A thin steel tube, 20 mm outside, has to stand still inside a turning hollow joint and guide a cable bundle. Your part holds it by one end, square to the back of a steel gear case.

Origin is the tube's axis on that back face, seen from behind. The face has a 28 mm central hole and two M4 threads, 5.5 mm deep, at (−25.6, 4.5) and (8.9, 24.4). A motor 54 mm in diameter stands on the same face with its centre at (42, 0). Just inside the hole, 1 mm below the face, a tube turns.

The guide carries a cable reel: about 0.35 kg, 110 mm in front of the face, shaken at up to 3 g. Wires pass close by. Tube and holder become one piece before fitting. 800 a year, in a dry elbow housing.

The motor's skin comes within 15 mm of the tube's axis, so I can't use a round flange with screws all round. The plate is a 28 mm disc about the tube, which leaves 1 mm to the motor, drawn out to two 13 mm ears at the threads. Straight tangents join the three circles.

It is laser-cut from 2 mm DC01, flat, and lies wholly behind the face, clear of the turning tube. A 20.2 mm hole takes the guide, which is then welded in a jig that holds it square. The two 4.5 mm screw holes lie far enough out for heads and weld not to meet.

At 3 g the reel makes 0.35 × 29.4 × 0.11 = 1.1 N m. Over two ears 13 mm wide that is 1,100 / (2 × 13 × 2² / 6) = 63 MPa. Tumbling takes the edges off for the wires' sake, and zinc plating follows the welding.

CAD program (CadQuery, mm):

```python
"""Guide plate."""

import math
import cadquery as cq

CLEARANCE = {3: 3.4, 4: 4.5, 5: 5.5, 6: 6.6, 8: 9, 10: 11, 12: 14, 16: 18}
SHEET = 2
GUIDE = 20
GUIDE_PLAY = 0.2
GUIDE_PLATE, GUIDE_EAR, GUIDE_CIRCLE, GUIDE_EARS = 28, 13, 52, (190, 290)


def polar(radius, angle):
    return radius * math.cos(math.radians(angle)), radius * math.sin(math.radians(angle))


def circle_of(diameter, angles):
    return [polar(diameter / 2, a) for a in angles]


def mirrored(points):
    """The same points, as the plane that looks the other way has them."""
    return [(x, -y) for x, y in points]


def hull(circles):
    """The outline around circles (x, y, radius), given counterclockwise."""
    normals = []  # the outward direction of the straight side after each circle
    for k, (x, y, r) in enumerate(circles):
        x2, y2, r2 = circles[(k + 1) % len(circles)]
        heading = math.atan2(y2 - y, x2 - x)
        normals.append(math.degrees(heading - math.acos((r - r2) / math.hypot(x2 - x, y2 - y))))

    def rim(k, angle):
        x, y, r = circles[k]
        dx, dy = polar(r, angle)
        return x + dx, y + dy

    outline = cq.Workplane("XY").moveTo(*rim(0, normals[-1]))
    for k in range(len(circles)):
        start = normals[k - 1]
        sweep = (normals[k] - start) % 360
        outline = outline.threePointArc(rim(k, start + sweep / 2), rim(k, normals[k]))
        outline = outline.lineTo(*rim((k + 1) % len(circles), normals[k]))
    return outline.close()


ears = mirrored(circle_of(GUIDE_CIRCLE, GUIDE_EARS))
plate = (
    hull([(0, 0, GUIDE_PLATE / 2)] + [(x, y, GUIDE_EAR / 2) for x, y in reversed(ears)])
    .extrude(SHEET)
    .faces(">Z").workplane(origin=(0, 0, SHEET))
    .hole(GUIDE + GUIDE_PLAY)
    .faces(">Z").workplane(origin=(0, 0, SHEET))
    .pushPoints(ears)
    .hole(CLEARANCE[4])
)

result = plate
```
